- Upper cover of a palm-sized quadcopter, and the face that sells it: glossy, coloured, with a sporty look.
- Datum: middle of the cross axle; x along it, nose toward -y, z up.
- It meets the lower shell on the plane z = -2. That outline is about 28 mm wide and 40 mm long.
- Three 1.2 × 4 mm thread-forming screws come from below at (0, -18.7) and (±10.2, 16.6), with their heads 1 mm under the seam.
- Four frame arms, 2.8 mm wide with tops at z = -0.5, leave on the diagonals. The axle's lugs are 3.8 mm across.
- Circuit board: top at z = 2.8, 20.6 mm wide. At the tail a 9 mm wide tongue of it, with a socket below, must stay reachable. Under the board a sill of the lower shell, 9.6 mm wide, rises into the same opening up to z = 1.2.
- An aerial wire lies up to z = 5.5, and the board needs some air.
- Propellers pass over it from z = 10 up.
- 100,000 a year.

Gloss and colour straight from the mould point to ABS, injection moulded in a polished cavity that parts on the seam. The crest stands at z = 8.6, under the blades.

The look comes from shallow steps. A hood stands 0.3 mm proud of two fenders, with sunk panels, four chevrons on the nose and six 0.9 mm fins at the tail. The inside stays mostly plain: the wall is 0.95 mm at the fenders and 1.25 mm under the hood, so a 0.3 mm chevron still leaves about 0.95 mm. Under the fenders' scoops the inside follows the surface.

The fins have 1° of draft on each side, because parallel sides wouldn't leave the cavity cleanly. They thin from 0.9 mm at the root to just over 0.8 mm at the top. The rearmost pair, at x = ±10.7, ends at y = 17.8, just before the face of the hollow tail. At 18.1 it would overhang that face by almost 0.2 mm and catch in the cavity.

Three bosses, 2.8 mm across at the seam, have 0.95 mm pilots, 6.3 mm deep at the tail and 5.3 mm at the nose. The screws bite 3 mm and don't reach the bottom. For them alone 4.4 mm would do, but the bosses would then be solid from there up to the roof, about 3 mm thick at the tail, and the gloss would show a sink. The deeper pilots leave little more than the wall's thickness over them.

Notches 3.1 mm wide sit over the arms, and rounded ones over the axle's lugs. A 10.2 mm opening at the tail clears the board's tongue and socket. Two bent vents and two small slots let air through the roof.

The part in build123d (millimetres):

```python
"""Canopy."""

import functools
import itertools
import math
from build123d import *

DRAFT = 1  # degrees
SIDES = (1, -1)
CW, CCW = -1, 1
ROTORS = {"front left": (-45, CW, 43), "rear left": (45, CCW, 41), "rear right": (135, CW, 41), "front right": (225, CCW, 53)}
FRAME_Z = -3.3
ARM_TOP = -0.5
ARM_W = 2.8
NOTCH_RADIUS, NOTCH_L = 18, 8  # where the arms pass the shells
LUG_D, LUG_OUT = 3.8, 13.3
PILOT_D = 0.95
PILOT_DEPTHS = (5.3, 6.3, 6.3)  # for SHELL_SCREWS in turn: up to the roof's wall, against sinks in the gloss
SHELL_SCREWS = [(0, -18.7), (10.2, 16.6), (-10.2, 16.6)]
SHELL_BOSS_D = 2.8
WALL = 0.95
SEAM_Z = -2
CANOPY_Z = 9
SHELL_HALF = 16  # reaches past both sides
TAIL_Y, TAIL_R, TAIL_LEAN = 16.1, 25, 3  # the tail is hollow in plan
CANOPY_PLAN = [(0, -20.5, 0, -19.7, 0.8), (7, -18.9, 6.8, -18.1, 0.8), (11.4, -16.1, 10.9, -15.4, 0.7), (13.8, -12, 13.2, -11.8, 0.8),
               (14.1, -7, 12.8, -7, 0.45), (13.3, 0, 10.6, 0, 0.25), (12.7, 9, 10.5, 9, 0.3), (12.3, 24, 11.4, 24, 0.6)]
CANOPY_FULLNESS = 2.5
ROOF = [(-22, 1.8, 2.4), (-19, 5, 2.6), (-16, 7, 2.6), (-12, 8.1, 1.7), (-7, 8.6, 1.2), (-1, 8.6, 0.8), (6, 8.1, 0.7), (13, 7.2, 0.7), (19, 6, 0.6), (25, 4.5, 0.6)]
ROOF_EDGE_R, FENDER_STEP, PANEL_STEP = 1.3, 0.3, 0.2
HOOD = [(0, -22), (7.2, -22), (7.2, -17), (9.6, -7), (11.1, 1.6), (15, 4), (15, 22), (0, 22)]
ROOF_PANEL = [(0, -15), (5, -12.5), (7.3, -1.2), (15, 4.6), (15, 6), (2.6, 7.5), (2.3, 0.5), (0, -2)]
TAIL_PANEL = [(2.6, 7.5), (15, 6), (15, 22), (3.2, 22)]
CROSS_SEAM = [(5, -13.8), (8.6, -12), (8.6, -11.7), (5, -13.5)]  # crosses each side blade from the top chevron
FENDER_SCOOP = [(8.7, -14.6), (10.5, -14), (11.7, -11.3), (11.9, -7), (11.1, -3.4), (10.2, -7.4)]
VENT = [(1.4, -8.5), (3.3, -8.4), (4.3, -3.3), (6.8, 1), (6.4, 3.5), (2.6, -2)]
TAIL_SLOT, TAIL_SLOT_AT = (3.2, 1.5), (6.5, 11.4)
CHEVRONS, CHEVRON_Y, CHEVRON_PITCH, CHEVRON_DEPTH = 4, -15.3, 1.15, 0.3
CHEVRON_HALF, CHEVRON_FLARE, CHEVRON_SWEEP = 5, 0.4, 2.5
FINS = [(2.7, 13.6, 15.4, 7.7), (10.7, 16, 17.8, 6.7), (10.3, 13, 14.6, 6.8)]  # x, from y, to y, top; none overhangs the hollow tail
FIN_T = 0.9  # at the root
NOTCH_PLAY = 0.15
PORT_W = 10.2
PORT_LEAN = 3
NOSE_PANEL_W = 14
BOARD_Z, BOARD_T = 2, 0.8
ON_FLOOR = (Align.CENTER, Align.CENTER, Align.MIN)


def both_sides(half):
    """A symmetric outline from its +x half, which starts and ends on the centre line."""
    return half + [(-x, y) for x, y in half[-2:0:-1]]


def turned(profile):
    """A solid of revolution about z from (radius, z) corners."""
    with BuildPart() as solid:
        with BuildSketch(Plane.XZ):
            Polygon(*profile, align=None)
        revolve(axis=Axis.Z)
    return solid.part


def prism(corners, z0, z1):
    with BuildPart() as solid:
        with BuildSketch(Plane.XY.offset(z0)):
            with BuildLine():
                Polyline(*corners, close=True)
            make_face()
        extrude(amount=z1 - z0, dir=(0, 0, 1))
    return solid.part


def drafted(length, width, z0, z1, at=(0, 0), draft=DRAFT):
    """A block that has its size at z0 and narrows toward z1."""
    with BuildPart() as solid:
        with BuildSketch(Plane.XY.offset(z0)):
            with Locations(at):
                Rectangle(length, width)
        extrude(amount=z1 - z0, taper=draft)
    return solid.part


def slope(degrees):
    return math.tan(math.radians(degrees))


def on_arms():
    return [Rot(0, 0, angle) for angle, _, _ in ROTORS.values()]


def lug_section(play=0):
    """The axle lug, seen along the axle."""
    r = LUG_D / 2 + play
    with BuildSketch(Plane.YZ) as section:
        Circle(r)
        Polygon((-r - 0.1, FRAME_Z), (r + 0.1, FRAME_Z), (r, 0), (-r, 0), align=None)
    return section.sketch


def side_walls(plan, end_z, fullness, inset=0, nose_inset=0):
    """A solid lofted from the seam to end_z through the stations of a plan, drawn in by inset."""
    stations = [(-a, b, -c, d, e) for a, b, c, d, e in plan[:0:-1]] + plan
    seam = [Vector(s[0], s[1]) for s in stations]
    leans = [Vector(s[2] - s[0], s[3] - s[1]) for s in stations]
    lengths = [0, *itertools.accumulate((b - a).length for a, b in zip(seam, seam[1:]))]
    height, levels, sections = end_z - SEAM_Z, 7, []
    for level in range(levels + 1):
        u = level / levels
        points = [p + lean * (s[4] * u + (1 - s[4]) * u**fullness) for p, lean, s in zip(seam, leans, stations)]
        curve, moved = Edge.make_spline(points, parameters=lengths), []
        for point, lean, s in zip(points, leans, stations):
            tangent = curve.tangent_at(point)
            inward = Vector(-tangent.Y, tangent.X)
            steep = lean.dot(inward) * (s[4] + (1 - s[4]) * fullness * u ** (fullness - 1)) / height
            depth = inset + nose_inset * (abs(s[0]) <= NOSE_PANEL_W / 2)
            moved.append(point + inward * depth * math.hypot(1, steep) + Vector(0, 0, SEAM_Z + u * height))
        sections.append(Wire([Edge.make_spline(moved, parameters=lengths), Edge.make_line(moved[-1], moved[0])]))
    return Solid.make_loft(sections)


def behind_tail(end_z, inset=0):
    """The space behind the hollow tail, which leans forward from the seam to end_z."""
    radius, lean = TAIL_R + inset, abs(end_z - SEAM_Z) * slope(TAIL_LEAN)
    return Pos(0, TAIL_Y + TAIL_R) * Rot(0, 0, 90) * turned([(0, SEAM_Z), (radius, SEAM_Z), (radius + lean, end_z), (0, end_z)])


@functools.cache
def sky(drop):
    """All that lies above the canopy's roof, lowered by drop."""
    half, top = SHELL_HALF, CANOPY_Z + 5
    with BuildPart() as solid:
        for k, (y, crest, fall) in enumerate(ROOF):
            before, after = ROOF[max(k - 1, 0)], ROOF[min(k + 1, len(ROOF) - 1)]
            climb, tilt = (after[1] - before[1]) / (after[0] - before[0]), 2 * fall * half / 10**2
            z = crest - drop * math.hypot(1, climb)
            edge = fall * (half / 10) ** 2 + drop * (math.hypot(1, climb, tilt) - math.hypot(1, climb))
            with BuildSketch(Plane.XZ.offset(-y)):
                with BuildLine():
                    Bezier((-half, z - edge), (0, z + edge), (half, z - edge))
                    Polyline((half, z - edge), (half, top), (-half, top), (-half, z - edge))
                make_face()
        loft()
    return solid.part


def roof_height(x, y):
    return min(p.Z for p, _ in sky(0).solid().find_intersection_points(Axis((x, y, 0), (0, 0, 1))))


def canopy_form(inset):
    with BuildPart() as form:
        add(side_walls(CANOPY_PLAN, CANOPY_Z, CANOPY_FULLNESS, inset))
        add(sky(inset), mode=Mode.SUBTRACT)
        split(bisect_by=Plane.XZ.offset(-TAIL_Y - 5), keep=Keep.TOP)
        brow = form.faces().sort_by(Axis.Z)[-1].edges().sort_by(SortBy.LENGTH)[-1]
        fillet(brow, max(ROOF_EDGE_R - inset, 0.4))
        add(behind_tail(CANOPY_Z, max(inset - FENDER_STEP, 0)), mode=Mode.SUBTRACT)
    return form.part


def chevron(k):
    """The wedge that is cut from the nose for one step."""
    half, sections = CHEVRON_HALF + k * CHEVRON_FLARE, []
    for share in (-1, -0.5, 0, 0.5, 1):
        x, back = share * half, CHEVRON_Y - k * CHEVRON_PITCH + abs(share) * CHEVRON_SWEEP
        front = back - CHEVRON_PITCH + 0.05
        high, low = roof_height(x, back), roof_height(x, front)
        sections.append(Wire.make_polygon([(x, back, high - CHEVRON_DEPTH), (x, back + 0.04, high + 1), (x, front, high + 1), (x, front, low + 0.08)]))
    return Solid.make_loft(sections, ruled=True)


@functools.cache
def canopy_skin():
    """The canopy's outside, as one solid."""
    with BuildPart() as skin:
        # the hood stands proud of the two fenders
        add(canopy_form(0))
        add(prism(both_sides(HOOD), SEAM_Z - 1, CANOPY_Z + 1), mode=Mode.INTERSECT)
        add(canopy_form(FENDER_STEP))
        # sunk panels leave the spine and two side blades standing
        add(sky(PANEL_STEP) & prism(both_sides(ROOF_PANEL), 0, CANOPY_Z + 1), mode=Mode.SUBTRACT)
        for side in SIDES:
            add(sky(FENDER_STEP + 0.02) & prism([(side * x, y) for x, y in TAIL_PANEL], 0, CANOPY_Z + 1), mode=Mode.SUBTRACT)
            add(sky(FENDER_STEP + PANEL_STEP) & prism([(side * x, y) for x, y in FENDER_SCOOP], 0, CANOPY_Z + 1), mode=Mode.SUBTRACT)
            add(sky(PANEL_STEP - 0.05) & prism([(side * x, y) for x, y in CROSS_SEAM], 0, CANOPY_Z + 1), mode=Mode.SUBTRACT)
        for k in range(CHEVRONS):
            add(chevron(k), mode=Mode.SUBTRACT)
        for x, y0, y1, top in FINS:
            for side in SIDES:
                with BuildSketch(Plane.YZ.offset(side * x)):
                    root = roof_height(x, y1) - WALL
                    Polygon((y0 - 0.8, root + 0.3), (y1, root), (y1 - 0.1, top), (y1 - 0.9, top), align=None)
                fin = extrude(amount=FIN_T, both=True, mode=Mode.PRIVATE)
                add(fin & drafted(FIN_T, 2 * y1, root - 0.1, top + 0.1, (side * x, y1)))  # its sides narrow upward
    return skin.part


def canopy_vents():
    with BuildPart() as vents:
        with BuildSketch() as half:
            Polygon(*VENT, align=None)
            fillet(half.vertices(), 0.25)
            with Locations(TAIL_SLOT_AT):
                RectangleRounded(*TAIL_SLOT, 0.4)
            mirror(about=Plane.YZ)
        extrude(amount=CANOPY_Z + 1, dir=(0, 0, 1))
    return vents.part


@functools.cache
def canopy_room():
    return canopy_form(FENDER_STEP + WALL)


def arm_notches(z0, z1, draft):
    with BuildPart() as notches:
        with Locations(*on_arms()):
            add(drafted(NOTCH_L, ARM_W + 2 * NOTCH_PLAY, z0, z1, (NOTCH_RADIUS, 0), draft))
    return notches.part


def screw_corners(width, z):
    """A round-ended patch at each shell screw, which runs out to the nose or to its corner of the tail."""
    with BuildSketch(Plane.XY.offset(z)) as corners:
        for x, y in SHELL_SCREWS:
            out_x, out_y = math.copysign(2, x) if x else 0, math.copysign(2, y)
            with Locations((x + out_x, y + out_y)):
                RectangleRounded(width + 2 * abs(out_x), width + 2 * abs(out_y), width / 2 - 0.05)
    return corners.sketch


@functools.cache
def canopy_hollow():
    """The room under the canopy with its notches, less the screw bosses."""
    with BuildPart() as hollow:
        add(canopy_room())
        for side in SIDES:  # the wall follows each fender's scoop
            add(sky(FENDER_STEP + PANEL_STEP + WALL) & prism([(side * x, y) for x, y in FENDER_SCOOP], 0, CANOPY_Z + 1), mode=Mode.SUBTRACT)
        add(arm_notches(SEAM_Z, ARM_TOP, DRAFT))
        extrude(lug_section(NOTCH_PLAY), amount=LUG_OUT + 2, both=True)
        add(drafted(PORT_W, 6, SEAM_Z, BOARD_Z + BOARD_T + 0.3, (0, TAIL_Y), PORT_LEAN))
        extrude(screw_corners(SHELL_BOSS_D, SEAM_Z), amount=CANOPY_Z - SEAM_Z, taper=-0.6, mode=Mode.SUBTRACT)
        for (x, y), depth in zip(SHELL_SCREWS, PILOT_DEPTHS):
            with Locations((x, y, SEAM_Z)):
                Cylinder(PILOT_D / 2, depth, align=ON_FLOOR)
    return hollow.part


with BuildPart() as canopy:
    add(canopy_skin())
    add(canopy_hollow(), mode=Mode.SUBTRACT)
    add(canopy_vents(), mode=Mode.SUBTRACT)

result = canopy.part
```
